- Carries the hoses of a welding robot across the top of its forearm and out to the left.
- Datum: the forearm's middle; left is positive, in mm.
- It rests on a machined pad, 130 wide, with two M8 threads at ±45, 18 deep.
- A steel hose mast stands on top of it, with M5 threads in its foot at −145 and −110. Its screws come from below.
- A clip for the wire conduit hangs under it at 362, on an M6 stud 6 long.
- A snagged conduit can pull with 200 N at the clip, in any direction.
- Spatter, and people who grab it as a handle.
- Wanted: 400 a year.

Everything here is a row of holes along one line, so a length of bar is enough. I saw 30 mm square aluminium bar to 540 mm, chamfer both ends, drill it in a jig and anodise it.

The clip sits 317 mm beyond the nearer M8 screw. An upward pull of 200 N there gives 63 N m, or 20 MPa in the drilled section, and the end moves about 0.5 mm. A thin tube could carry that too. But solid bar gives the M6 stud a thread 10 mm deep and isn't crushed by through screws.

Two 9 mm holes at ±45 take M8 × 45 screws from above, which reach 15 mm into the pad. Two 5.5 mm holes at −145 and −110 let the mast's screws up from below. The bar ends 15 mm past the outer one, and 18 mm past the clip on the other side. It weighs about 1.3 kg.

People will grab the ends, and a plain saw cut leaves edges and corners that are sharp enough to cut a hand. So both ends have a 1 mm chamfer all round, cut before the bar is anodised.

CAD program (CadQuery, mm):

```python
"""Cross bar. It is drawn along Z: +Z is left, -Y is up, and z = 0 is the forearm's middle."""

import math
import cadquery as cq

PITCH = {3: 0.5, 4: 0.7, 5: 0.8, 6: 1, 8: 1.25, 10: 1.5, 12: 1.75, 16: 2, 20: 2.5}
CLEARANCE = {3: 3.4, 4: 4.5, 5: 5.5, 6: 6.6, 8: 9, 10: 11, 12: 13.5, 16: 17.5, 20: 22}
DRILL_POINT = 140
BAR_PAD = dict(screws=[(0, -45), (0, 45)])
CROSS_BAR = dict(size=30, right=-160, left=380, clamp=362, mast_screws=(-145, -110))


def tapped(m, depth):
    """The tool for a tapped hole that goes down -Y from the origin."""
    r, core = m / 2, (m - PITCH[m]) / 2
    drill_depth = depth + 3 * PITCH[m]
    tip = drill_depth + core / math.tan(math.radians(DRILL_POINT / 2))
    profile = [(0, -tip), (core, -drill_depth), (core, -depth), (r, -depth), (r, 0), (0, 0)]
    return cq.Workplane("XY").polyline(profile).close().revolve(360, (0, 0), (0, 1))


b = CROSS_BAR
top = cq.Workplane("XZ", origin=(0, -b["size"] / 2, 0))

result = (
    cq.Workplane("XY", origin=(0, 0, b["right"]))
    .rect(b["size"], b["size"])
    .extrude(b["left"] - b["right"])
    .faces("|Z").edges().chamfer(1)  # people grab the sawn ends
    .copyWorkplane(top)
    .pushPoints(BAR_PAD["screws"])
    .hole(CLEARANCE[8])
    .copyWorkplane(top)
    .pushPoints([(0, z) for z in b["mast_screws"]])
    .hole(CLEARANCE[5])
    .cut(tapped(6, 10).translate((0, b["size"] / 2, b["clamp"])))
)
```
